Fingers and spatter must be kept off the turning rolls of a wire feeder on a robot.

Datum: midway between two M5 threads in the feeder's level top; x forward, y outward, z up, in mm.
- Threads at x = ±60.
- Wire line along x at y = -2, z = -101. Four rolls, 37 across, reach down to z = -138; the wire guides reach out to y = 22.
- The torch socket, 46 across, comes out forward on the wire line from x = 94.
- The wire inlet, 22 across, comes out rearward on it from x = -89. Its first stretch should be shielded from outside.
- The feeder's foot lies under the rolls, its top at z = -153 and its outer edge at y = 2.
- Plugging torch and wire must not need the hood off; changing rolls may.
- No structural load. 300 a year.

Only the outer side is dangerous, since the feeder's own wall closes the inner one. So the hood is a roof with a side, a floor, two ends and two small tabs, bent six times from 1.5 mm DC01 sheet and powder coated. Two screws in the roof release it, and it slides off outward. The torch's water hose, which runs outside below the floor, is pressed down about 6 mm as it passes.

The side stands more than 20 mm outside the wire guides. A wing at its rear also covers the first 45 mm or so of the inlet. A side alone, even one that hangs below the lowest roll, would leave 45 mm open between it and the feeder's foot. So a floor is bent in from it, which slopes down 7 mm under the rolls and ends over the foot, 2 to 4 mm above it.

Ends that stopped above socket and inlet would leave 18 mm or more open over the wire guides. So both hang to z = -151, 2 mm above the level of the foot's top, and stand 1.8 mm off the guides' end faces. Slots 50 and 26 mm high let socket and inlet through, and the guides close them from behind. They are open inward, so the hood comes off with torch and wire plugged, and both can be plugged with the hood on.

The corners of the roof are notched by 2 mm, so neighbouring bends don't tear each other. That leaves 5.4 mm between side and ends; notches of 4 mm would leave 8 mm.

The feeder's wall ends 12 mm under the roof, and its level top is shorter than the wall, so a finger could still come in over the wall at both ends. There a tab hangs from the roof, close outside the wall. No gap over 6 mm leads to the rolls; the widest, 5.8 mm, lies between the front end and the feeder's wall.

The part in CadQuery (millimetres):

```python
"""Feeder hood. The brief's datum lies at x = -116, y = 102 here; z = 0 is the roof's underside."""

import cadquery as cq

HOOD_X = (-26, -205)  # the end faces of the wire guides
HOOD_Y = (68, 147)
HOOD_T = 1.5
HOOD_HOLES = [(-176, 102), (-56, 102)]
NOTCH = 2  # between neighbouring bends
TAB_X, TAB_Y = (-39, -196), 97  # the tabs reach from the ends to here, beside the feeder's top; their bends, outside its wall
WIRE_LINE = (100, -101)  # through the feeder: y, z
SLOTS = (50, 26)  # for socket and inlet: high
BEND_RADIUS = 1.2  # inner, in thicknesses
CLEAR = {3: 3.4, 4: 4.5, 5: 5.5, 6: 6.6, 8: 9.0, 10: 11.0, 12: 13.5, 16: 18.0}


def flange(sheet, a, b, t, legs, skew=(0, 0)):
    """Bends a strip down off the edge from a to b of a blank, which lies to the left of it. legs: (angle, straight length).
    skew: how far the corners of its end lie toward b."""
    along = cq.Vector(*b) - cq.Vector(*a)
    width = along.Length
    radius = (BEND_RADIUS + 0.5) * t
    # x points out of the edge, y along it, z up
    at = cq.Location(cq.Plane(origin=(*a, t / 2), xDir=(along.y, -along.x, 0), normal=(0, 0, 1)))
    for angle, length in legs:
        bend = (
            cq.Workplane("YZ")
            .polyline([(0, -t / 2), (width, -t / 2), (width, t / 2), (0, t / 2)])
            .close()
            .revolve(angle, (0, -radius), (1, -radius))
        )
        sheet = sheet.union(cq.Workplane(obj=bend.val().moved(at)))
        at = at * cq.Location((0, 0, -radius)) * cq.Location((0, 0, 0), (0, 1, 0), angle) * cq.Location((0, 0, radius))
        leg = (
            cq.Workplane("XY")
            .polyline([(0, 0), (length, skew[0]), (length, width + skew[1]), (0, width)])
            .close()
            .extrude(t / 2, both=True)
        )
        sheet = sheet.union(cq.Workplane(obj=leg.val().moved(at)))
        at = at * cq.Location((length, 0, 0))
    return sheet


(front, rear), (inner, outer), n = HOOD_X, HOOD_Y, NOTCH
(tab_front, tab_rear), edge, (y, z) = TAB_X, TAB_Y + NOTCH, WIRE_LINE

top = [
    (front, edge), (front, outer - n), (front - n, outer - n), (front - n, outer),
    (rear + n, outer), (rear + n, outer - n), (rear, outer - n), (rear, edge),
    (rear + n, edge), (rear + n, TAB_Y), (tab_rear, TAB_Y), (tab_rear, edge),
    (tab_rear + n, edge), (tab_rear + n, inner), (tab_front - n, inner), (tab_front - n, edge),
    (tab_front, edge), (tab_front, TAB_Y), (front - n, TAB_Y), (front - n, edge),
]
hood = cq.Workplane("XY").polyline(top).close().extrude(HOOD_T).edges("|Z").edges("<Y").fillet(4)
hood = hood.cut(cq.Workplane("XY").pushPoints(HOOD_HOLES).circle(CLEAR[5] / 2).extrude(HOOD_T))

hood = flange(hood, (front - n, outer), (rear + n, outer), HOOD_T, [(90, 132), (75, 54)])  # side and floor

# wing beside the inlet
wing = (
    cq.Workplane("XZ", origin=(0, outer + BEND_RADIUS * HOOD_T, 0))
    .polyline([(rear + n, -20), (-252, -80), (-252, -122), (rear + n, -130)])
    .close()
    .extrude(-HOOD_T)
    .edges("|Y")
    .edges("<X")
    .fillet(10)
)
hood = hood.union(wing)

# the ends widen inward, past the feeder's wall
hood = flange(hood, (front, edge), (front, outer - n), HOOD_T, [(90, 149)], skew=(-40, 0))
hood = flange(hood, (rear, outer - n), (rear, edge), HOOD_T, [(90, 149)], skew=(0, 40))
hood = flange(hood, (tab_front, TAB_Y), (front - n, TAB_Y), HOOD_T, [(90, 28)])
hood = flange(hood, (rear + n, TAB_Y), (tab_rear, TAB_Y), HOOD_T, [(90, 28)])

# the ends stop just under the floor
hood = hood.cut(
    cq.Workplane("YZ", origin=(rear - 10, 0, 0))
    .polyline([(96, -152), (152, -137), (152, -152)])
    .close()
    .extrude(front - rear + 20)
)

for level, way, high in ((front, 4, SLOTS[0]), (rear, -4, SLOTS[1])):  # open inward, so that the hood slides off
    start, end = inner - 20, y + high / 2
    slot = (
        cq.Workplane("YZ", origin=(level, 0, 0))
        .center((start + end) / 2, z)
        .rect(end - start, high)
        .extrude(way)
        .edges("|X")
        .fillet(10)
    )
    hood = hood.cut(slot)

result = hood
```
